Design the output flange of a welding robot's last axis. It carries the torch and also clamps the inner ring of the axis bearing. Heights are from the spindle's front face, positive toward the torch.

- Spindle: eight M4 threads, 9 mm deep, on a 51 mm circle.
- Bearing inner ring: bore 60, outside 75 mm; its face stands at +3. The outer ring, beyond it, stands still at the same height.
- A fixed cap with an 81 mm bore surrounds the flange from +3 to +9.
- Tool face at +15, to ISO 9409-1-63-4-M6: 40 mm pilot, four M6 and one 6 mm dowel on a 63 mm circle.
- A 30 mm torch cable passes through the middle.
- Peak loads: 56 N m bending, 45 N m twist. Spatter.
- 30 a year.

To clamp the ring, the flange must touch it before it touches the spindle. Its 59.96 mm spigot centres in the ring's bore and ends 0.3 mm short of the spindle, so all screw force goes through the ring. The shoulder there is 73 mm across, inside the ring's 75, and keeps off the standing outer ring. From +5 the flange widens to 80 mm and runs with 0.5 mm gap in the cap.

Eight M4 screws at about 4 kN each hold 0.12 × 32 kN × 33 mm = 127 N m by friction, against 45. Their heads lie 2.5 mm below the tool face.

The 40 mm bore is both tool pilot and cable way. The M6 holes are blind, with 1.5 mm of metal left behind them, so nothing enters the bearing that way. That needs flat core holes, 10.5 mm deep as drawn: a 5 mm drill's point is 1.5 mm long and would come through. So the drill stops with its tip at 10.5 mm, and a 5 mm end mill flattens the floor at that depth.

Everything but the holes is round, so it is turned from C45 in two chuckings, drilled on the mill and blackened.

The part in build123d (millimetres):

```python
"""Tool flange."""

import math
from functools import cache
from typing import NamedTuple
from build123d import *

PITCH = {3: 0.5, 4: 0.7, 5: 0.8, 6: 1, 8: 1.25, 10: 1.5, 12: 1.75, 16: 2, 20: 2.5}
CLEAR = {3: 3.4, 4: 4.5, 5: 5.5, 6: 6.6, 8: 9, 10: 11, 12: 13.5, 16: 17.5, 20: 22}
BEARINGS = {"608": (8, 22, 7), "6000": (10, 26, 8), "6202": (15, 35, 11), "6204": (20, 47, 14), "6205": (25, 52, 15),
            "6801": (12, 21, 5), "6804": (20, 32, 7), "6812": (60, 78, 10), "3200": (10, 30, 14), "22210": (50, 90, 23), "RB6013": (60, 90, 13)}  # bore, outside, width
NIP = 0.3  # a ring that clamps a bearing stands this far off its own seat
PLAY = 0.04  # a pilot is this much under its turned or bored seat
LEAD_IN = 0.5
PX = (1, 0, 0)
NZ = (0, 0, -1)
FLANGE_X = 80
J6_SEAT = 55
TOOL_D, TOOL_PCD, TOOL_BORE = 80, 63, 40  # ISO 9409-1-63-4-M6


class Holes(NamedTuple):
    """Like holes: their mouths, the way into the metal, diameter and depth.
    kind: "clear" (through), "tap" (blind), "tap through", "ream" (blind, for a dowel), "spot" (flat floor) or "seat" (flat floor, with a lead-in).
    travel: they are slots, and so much longer along x."""
    at: list
    way: tuple
    d: float
    depth: float
    kind: str = "clear"
    pitch: float = 0
    travel: float = 0

    @property
    def lead(self): return self.pitch or PITCH[self.d]


def polar(r, angle):
    return r * math.cos(math.radians(angle)), r * math.sin(math.radians(angle))


def circle_of(pcd, count, centre=(0, 0, 0), axis="z", start=None):
    """Points on a bolt circle; they straddle the main directions unless start says otherwise."""
    flat = [polar(pcd / 2, (180 / count if start is None else start) + k * 360 / count) for k in range(count)]
    spots = [{"z": (u, v, 0), "y": (u, 0, v), "x": (0, u, v)}[axis] for u, v in flat]
    return [tuple(c + s for c, s in zip(centre, spot)) for spot in spots]


def sink(*groups):
    """Cuts groups of holes into the part that is being built."""
    for h in groups:
        r = h.d / 2
        side = [(r + LEAD_IN, 0), (r, LEAD_IN), (r, h.depth)] if h.kind == "seat" else [(r, 0), (r, h.depth)]
        if h.kind == "tap":  # the core drill goes three pitches on
            side += [(r - h.lead / 2, h.depth), (r - h.lead / 2, h.depth + 3 * h.lead)]
        if h.kind == "ream":
            side += [(r - 0.1, h.depth), (r - 0.1, h.depth + 0.5), (0.05, h.depth + 0.5 + (r - 0.1) / math.tan(math.radians(59)))]
        tool = Solid.revolve(Face(Wire.make_polygon([(u, 0, w) for u, w in [(0, 0), *side, (0, side[-1][1])]])), 360, Axis.Z)
        if h.travel:
            middle = Face(Wire.make_polygon([(-h.travel / 2, u, w) for u, w in [*side, *((-u, w) for u, w in side[::-1])]]))
            tool = Solid.extrude(middle, (h.travel, 0, 0)) + [tool.moved(Pos(x, 0, 0)) for x in about(h.travel)]
        add([tool.moved(Location(Plane(p, x_dir=PX if h.travel else None, z_dir=h.way))) for p in h.at], mode=Mode.SUBTRACT)


def about(size, middle=0):
    return middle - size / 2, middle + size / 2


def outline(points, radii=0, plane=Plane.XY):
    """A sketch through corner points, each rounded by its radius."""
    radii = radii if isinstance(radii, list) else [radii] * len(points)
    with BuildSketch(plane) as sketch:
        Polygon(*(points if sum(a[0] * b[1] - a[1] * b[0] for a, b in zip(points, points[1:] + points[:1])) > 0 else points[::-1]), align=None)
        for point, r in zip(points, radii):
            if r:
                fillet(sketch.vertices().sort_by_distance((*point, 0))[0], r)
    return sketch.sketch


def steps(start, outside, inside=(), edge=LEAD_IN):
    """The half section of a turned piece as (r, z) corners. outside, inside: (diameter, z where it ends), from z = start. Every outer corner gets a lead-in."""
    def chain(rows):
        return [(d / 2, z) for (d, end), begin in zip(rows, [start, *(z for _, z in rows)]) for z in (begin, end)]
    ring = chain(outside) + chain(inside or [(0, outside[-1][1])])[::-1]
    out = []
    for a, b, c in zip(ring[-1:] + ring, ring, ring[1:] + ring[:1]):
        u, v = Vector(b) - Vector(a), Vector(c) - Vector(b)
        size = min(edge, 0.6 * u.length, 0.6 * v.length)
        if b[0] and u.cross(v).Z > 0:
            out += [(p.X, p.Y) for p in (Vector(b) - u.normalized() * size, Vector(b) + v.normalized() * size)]
        else:
            out.append(b)
    return out


def spun(section, mode=Mode.ADD, radii=0):
    revolve(outline(section, radii, Plane.XZ), Axis.Z, mode=mode)


J6_BORE, J6_OUTSIDE, J6_WIDTH = BEARINGS["RB6013"]
J6_FRONT = J6_SEAT + J6_WIDTH
SPINDLE_FACE = J6_FRONT - 3
SPINDLE_CUTS = Holes(circle_of(TOOL_BORE + 11, 8, (0, 0, SPINDLE_FACE)), NZ, 4, 9, "tap")
TOOL_THICK, TOOL_HEADS = FLANGE_X - SPINDLE_FACE, 6.5
TOOL_SECTION = steps(NIP, [(J6_BORE - PLAY, J6_FRONT - SPINDLE_FACE), (J6_BORE + 13, 5), (TOOL_D, TOOL_THICK)], [(TOOL_BORE, TOOL_THICK)])
TOOL_CUTS = {"heads": Holes([(x, y, TOOL_THICK) for x, y, _ in SPINDLE_CUTS.at], NZ, 7.5, TOOL_HEADS, "spot"),
             "screws": Holes([(x, y, TOOL_THICK) for x, y, _ in SPINDLE_CUTS.at], NZ, CLEAR[4], TOOL_THICK),
             "tool screws": Holes(circle_of(TOOL_PCD, 4, (0, 0, TOOL_THICK)), NZ, 6, 7.5, "tap"),
             "dowel": Holes([(TOOL_PCD / 2, 0, TOOL_THICK)], NZ, 6, 7, "ream")}


@cache
def make_tool_flange():
    """Its spigot stops short of the spindle, so that its screws clamp the inner ring of the J6 bearing."""
    with BuildPart() as flange:
        spun(TOOL_SECTION)
        sink(*TOOL_CUTS.values())
    return flange.part


result = make_tool_flange()
```
